A coreless motor needs a shell that joins its two ends and returns the magnet's flux. Positions run forward from the cap's rear shoulder edge.

1. Front flange: seat 19.64 mm in diameter, from 45.3 to 49.2 mm, where a rim stops the shell. A 2 mm pin stands out of it to 10.9 mm from the axis.
2. Rear cap: its shoulder rises at 45 degrees from 22.4 mm diameter at 0 to a rim of 23.26 mm, which ends at 2.6 mm. Its 2 mm key reaches 10.9 mm from the axis and 3 mm further forward.
3. Pin and key must share one angle, in line with a magnet pole. The cap is never removed.
4. A winding of 17.5 mm diameter turns inside at 4,000 rpm.
5. The magnet sends 4.8 mWb per metre of length round each side.
6. Outside diameter 30 mm at most.

Flux sets the wall. With an 18 mm bore the winding has 0.25 mm of air, and 4.8 mWb per metre in 3 mm of steel is 1.6 T, near the most that mild steel carries well. The outside is therefore 24 mm. Soft S235 suits both the flux and the rolled edge.

It is turned from tube in two holdings. The front is bored to 19.6 mm over 4.2 mm, a 0.04 mm press on the flange. The rear is bored to 23.2 mm, which grips the cap's rim by 0.06 mm and leaves a lip 0.4 mm thick. When the motor is closed, that lip is rolled over the cap's 45-degree shoulder down to 22.4 mm. No screws are needed, as the cap never comes off.

One keyway, 2.1 mm wide, is broached through the full length and takes both pin and key, so they can't disagree. It leaves only 1 mm of wall, but it lies over a pole, where no flux runs round the shell.

CAD program (build123d, mm):

```python
"""Motor housing."""

import math
from build123d import *

MOTOR_D, HOUSING_L = 24, 49.2
CAP_D = 22.4
LEAD_IN = 0.3
HOUSING_BORE = 18  # the wall returns half of the magnet's flux on each side: 4.8 mWb a metre in 3 mm, 1.6 T at most
FLANGE_SEAT_D, FLANGE_SEAT_L = 19.6, 4.2  # ahead of the magnet, for the motor flange
LIP_T, LIP_OVER, CAP_RIM_L = 0.4, 0.3, 2.6  # the housing's rear lip centres the cap's rim, and is rolled over it at 45 degrees
CAP_SEAT_D = MOTOR_D - 2 * LIP_T
KEYWAY_W = 2.1
KEYWAY_TO = 11
UP = (Align.CENTER, Align.CENTER, Align.MIN)
DOWN = (Align.CENTER, Align.CENTER, Align.MAX)


def polar(radius, angle):
    return radius * math.cos(math.radians(angle)), radius * math.sin(math.radians(angle))


def rim(builder, d, z):
    """The edges of a piece that lie on the circle of diameter d about its axis, at height z."""
    circles = builder.edges().filter_by(GeomType.CIRCLE)
    return [e for e in circles if abs(2 * e.radius - d) < 0.005 and (e.arc_center - Vector(0, 0, z)).length < 0.005]


def housing_blank():
    """The housing with its lip still straight. Origin: level with the edge that the lip is rolled to; the keyway lies on x, over a pole, where the wall carries no flux."""
    with BuildPart() as blank:
        Cylinder(MOTOR_D / 2, HOUSING_L, align=UP)
        with Locations((0, 0, HOUSING_L)):
            CounterBoreHole(HOUSING_BORE / 2, FLANGE_SEAT_D / 2, FLANGE_SEAT_L)
        Cylinder(MOTOR_D / 2, LIP_OVER, align=DOWN)
        Cylinder(CAP_SEAT_D / 2, 2 * CAP_RIM_L, mode=Mode.SUBTRACT)
        chamfer(rim(blank, MOTOR_D, HOUSING_L) + rim(blank, FLANGE_SEAT_D, HOUSING_L) + rim(blank, HOUSING_BORE, CAP_RIM_L), LEAD_IN)
        Box(KEYWAY_TO, KEYWAY_W, HOUSING_L, align=(Align.MIN, Align.CENTER, Align.MIN), mode=Mode.SUBTRACT)
    return blank.part


with BuildPart() as housing:
    add(housing_blank())
    Cylinder(MOTOR_D / 2, 2 * LIP_T, mode=Mode.SUBTRACT)
    with BuildSketch(Plane.XZ):
        edge, knee = Vector(CAP_D / 2, 0), Vector(MOTOR_D / 2, LIP_T * (1 - math.tan(math.pi / 8)))
        Polygon(edge, edge + Vector(polar(LIP_T, -45)), knee, (MOTOR_D / 2, LIP_T), (CAP_SEAT_D / 2, LIP_T), align=None)
    revolve(axis=Axis.Z)

result = housing.part
```
